Could you draw the top plate of a small control box on a handlebar? It carries three lamps and two toggle switches, is worked with gloves and gets hosed down. 200 a year.

Datum is the plate's middle. The box's rim is 52 × 68 mm outside, the long side pointing at the operator. Four 2.9 mm screws sit at ±21 and ±29 mm, in bosses of 7.4 mm. A foam gasket lies between rim and plate and pushes back evenly. The circuit board underneath reaches from 6 mm on the far side to 22 mm on the operator's side. Its lamps stand 14 mm towards the operator, at −8, 0 and 8 mm across, and shine through light pipes 2.9 mm thick and 3 mm long. The switches have M6 bushes, 8 mm long with a 3 mm nut, and bodies of 13 × 8 mm that hang too deep to pass over the board.

What remains open is the thickness and the place of the switches.

I take 3 mm aluminium 5052, cut by laser and painted. The light pipes are 3 mm long, so they end flush underneath. The switch bushes have 8 mm, which leaves 2 mm of thread above plate and nut. The plate is also stiff enough to press the foam between screws that are 58 mm apart.

The switches must stay off the board, so they go on the far side, 17 mm from the middle, with their long sides pointing at the operator. Their bodies then end 4.5 mm from the board's edge. At 10 mm to either side of the middle, they clear the screw bosses by more than 3 mm and leave 20 mm between the toggles.

The outline matches the rim, with 2 mm corners. Screws and light pipes get 3.2 mm holes, the switches 6.2 mm.

The model, in build123d:

```python
"""Panel plate."""

from build123d import *

PANEL_BOX = (70, 68, 68)
PANEL_BEVEL = 18
PANEL_PLATE_T = 3
PANEL_SCREWS = [(x, y) for x in (-21, 21) for y in (-29, 29)]
PANEL_SWITCHES, LAMP_PITCH, PANEL_LAMP_Y = [(-10, -17), (10, -17)], 8, 6
PANEL_BOARD_Y = 8
PANEL_LAMPS = [(k * LAMP_PITCH, PANEL_BOARD_Y + PANEL_LAMP_Y) for k in (-1, 0, 1)]
LOW = (Align.CENTER, Align.CENTER, Align.MIN)
UP = (0, 0, 1)


def at(point, way=UP, x=None):
    return Location(Plane(origin=point, x_dir=x, z_dir=way))


def level(points, z):
    return [(x, y, z) for x, y in points]


def boss(points, way, d, length, mode=Mode.ADD):
    with Locations(*[at(p, way) for p in points]):
        Cylinder(d / 2, length, align=LOW, mode=mode)


def hole(points, way, d, depth):
    boss(points, way, d, depth, Mode.SUBTRACT)


PANEL_PLATE = (PANEL_BOX[0] - PANEL_BEVEL, PANEL_BOX[1])

with BuildPart() as plate:
    with BuildSketch():
        RectangleRounded(*PANEL_PLATE, 2)
    extrude(amount=PANEL_PLATE_T)
    hole(level(PANEL_SCREWS + PANEL_LAMPS, 0), UP, 3.2, PANEL_PLATE_T)
    hole(level(PANEL_SWITCHES, 0), UP, 6.2, PANEL_PLATE_T)

result = plate.part
```
